Design the upright of a pedestal that carries a robot arm.

1. It joins a 540 mm square foot plate to a 360 mm square top plate, whose underside is 325 mm above the foot. Both are steel and are welded on.
2. A cable loop hangs through a Ø180 hole in the top plate, 280 mm down, and must move freely.
3. Four M16 screws on a 300 mm square stick out 24 mm under the top plate; keep clear of them.
4. A flat brace is welded to the middle of each of the four sides.
5. Load from an emergency stop: 2.6 kN m of tilt in any direction and 1.2 kN m of twist. The arm's tip magnifies any bending.
6. Indoor workshop; 300 a year.

Stiffness in every direction, flat sides for the braces and a free middle for cables all point to a square hollow section. It is S235, sawn to 325 mm, and painted after welding. The section is the standard 220 × 220 × 8, and the braces stand against its sides, 110 mm from its axis. A 225 mm section would bend 7% less, but it is not a standard size, and 300 a year take only 98 m, about 5 t, which is too little for a mill to roll specially.

At 220 mm outside with an 8 mm wall, the inside is 204 mm, so the Ø180 cable hole opens fully into it. The M16 screws stand off its corners and clear them by more than 50 mm.

Across the corners, its weakest way, the section modulus is about 329,000 mm³, so 2.6 kN m gives 7.9 MPa. Twist gives 1.2×10⁶ / (2 × 212² × 8) = 1.7 MPa. The size is there for stiffness and weld length. The ends are plain, since both plates cover them.

CAD program (CadQuery, mm):

```python
"""Column."""

import cadquery as cq

COLUMN = 220  # a standard section, 220 x 220 x 8
COLUMN_WALL = 8
COLUMN_H = 325


def tube(width, height, wall, length):
    outer = cq.Workplane("XY").rect(width, height).extrude(length).edges("|Z").fillet(2 * wall)
    inner = (
        cq.Workplane("XY")
        .rect(width - 2 * wall, height - 2 * wall)
        .extrude(length)
        .edges("|Z")
        .fillet(wall)
    )
    return outer.cut(inner)


result = tube(COLUMN, COLUMN, COLUMN_WALL, COLUMN_H)
```
